- Sits on each end of a wound stator tooth and guides the end turns. At the rear end it also holds the coil's two solder pins and a circuit board.
- Datum: end face of the stack; radii from the motor axis.
- Tooth: 4.6 wide from 15.8 to 24.6; hole 1.5 across at 25.8; two round lumps 1.2 across, 0.25 high, at 18 and 23 on one end.
- Film 0.2 thick laps 1.8 up the cap's flanks.
- Coil: end turns build 3.1 high at the yoke and about 2.0 at the shoe.
- Pins: 0.8 × 5, at 25.5 and 2.15 either side of centre, tips at +7.5, soldered after winding.
- Board's underside: +6.1.
- Room: frame at radius 27.5, potting mandrel at 14.5 (at the rear end 16.5 from +4.7 up), next cap's half begins 15° from centre.
- 480,000 a year, for both ends.

Soldering heats the pins while they sit in the cap, so the plastic must stay hard when hot: PPS with 40% glass. Both ends use the same moulding. The front caps leave their pin holes empty, which costs less than a second mould.

The floor is 2 mm thick, so the film's 1.8 mm laps fully against it, and its edges are rounded 0.2 for the wire. The turns then reach 5.1 at the yoke and about 4.0 at the shoe. A back wall of 5.3 and a lip of 4.3 overtop them and stop them sliding off.

A post 2 mm square rises to 6.1 and carries the board. The pins are pressed 2.8 deep into holes of 0.79. A peg of 1.35 enters the stack and locates the cap, and two pits clear the lumps on the sheet. The back wall is 11.6 wide, which leaves about 1.5 mm to the next cap.

The model, in OpenSCAD:

```openscad
// Tooth cap. Carries the end turns between two walls that overtop them; the rear one holds the coil's pins and the connection board.

$fn = 96;

EPS = 0.01;
LEAD = 0.3;  // chamfer on the peg's tip
DRAFT = 1;
LEAST_DRAFT = 0.5;
RELIEF = 10;
TOOTH_W = 4.6;
SHOE_BACK = 15.8;
YOKE_FACE = 24.6;
PEG_AT = 25.8;
PEG_D = 1.5;
PEG_L = 2;
PEG_PLAY = 0.15;
LOCKS = [[18, 0], [23, 0]];  // half-sheared pegs, by which the die presses each sheet on the one before
LOCK_D = 1.2;
LOCK_H = 0.25;
CAP_FLOOR = 2;
CAP_FLOOR_R = 0.2;
CAP_LIP = 0.9;
CAP_LIP_W = 6.6;
CAP_LIP_H = 4.3;
CAP_R = 27.2;
CAP_BACK_W = 11.6;
CAP_BACK_H = 5.3;
CAP_POST_W = 2;
CAP_POST_H = 6.1;  // the post holds the board's live metal 2 clear of the earthed casting behind it
PINS = [[25.5, 2.15], [25.5, -2.15]];
PIN_D = 0.8;
PIN_FOOT = 2.5;
PIN_GRIP = 0.01;


// A block centred on its base, raised with mould draft.
module drafted(size, height, angle = DRAFT) {
    inset = 2 * height * tan(angle);
    linear_extrude(height, scale = [(size.x - inset) / size.x, (size.y - inset) / size.y])
        square(size, center = true);
}

module tooth_floor() {
    translate([SHOE_BACK - CAP_LIP / 2, 0, 0])
        rotate([90, 0, 90])
            linear_extrude(YOKE_FACE - SHOE_BACK + CAP_LIP)
                hull() {
                    translate([-TOOTH_W / 2, 0])
                        square([TOOTH_W, CAP_FLOOR - CAP_FLOOR_R]);
                    for (side = [-1, 1])
                        translate([side * (TOOTH_W / 2 - CAP_FLOOR_R), CAP_FLOOR - CAP_FLOOR_R])
                            circle(CAP_FLOOR_R);
                }
}

module lip() {
    translate([SHOE_BACK - CAP_LIP / 2, 0, 0])
        drafted([CAP_LIP, CAP_LIP_W], CAP_LIP_H, LEAST_DRAFT);
}

module back() {
    intersection() {
        cylinder(h = CAP_BACK_H, r1 = CAP_R, r2 = CAP_R - CAP_BACK_H * tan(LEAST_DRAFT), $fn = 360);
        translate([YOKE_FACE + RELIEF / 2, 0, 0])
            drafted([RELIEF, CAP_BACK_W], CAP_BACK_H, LEAST_DRAFT);
    }
}

module post() {
    translate([PEG_AT, 0, CAP_BACK_H - EPS])
        drafted([CAP_POST_W, CAP_POST_W], CAP_POST_H - CAP_BACK_H + EPS);
}

module peg() {
    r = (PEG_D - PEG_PLAY) / 2;
    translate([PEG_AT, 0, -PEG_L])
        rotate_extrude()
            polygon([[0, 0], [r - LEAD, 0], [r, LEAD], [r, PEG_L + EPS], [0, PEG_L + EPS]]);
}

difference() {
    union() {
        tooth_floor();
        lip();
        back();
        post();
        peg();
    }
    for (p = LOCKS)
        translate([p.x, p.y, -EPS])
            cylinder(h = LOCK_H + PEG_PLAY + EPS, r = LOCK_D / 2 + PEG_PLAY);
    for (p = PINS)
        translate([p.x, p.y, PIN_FOOT])
            cylinder(h = CAP_BACK_H - PIN_FOOT + EPS, r = (PIN_D - PIN_GRIP) / 2);
}
```
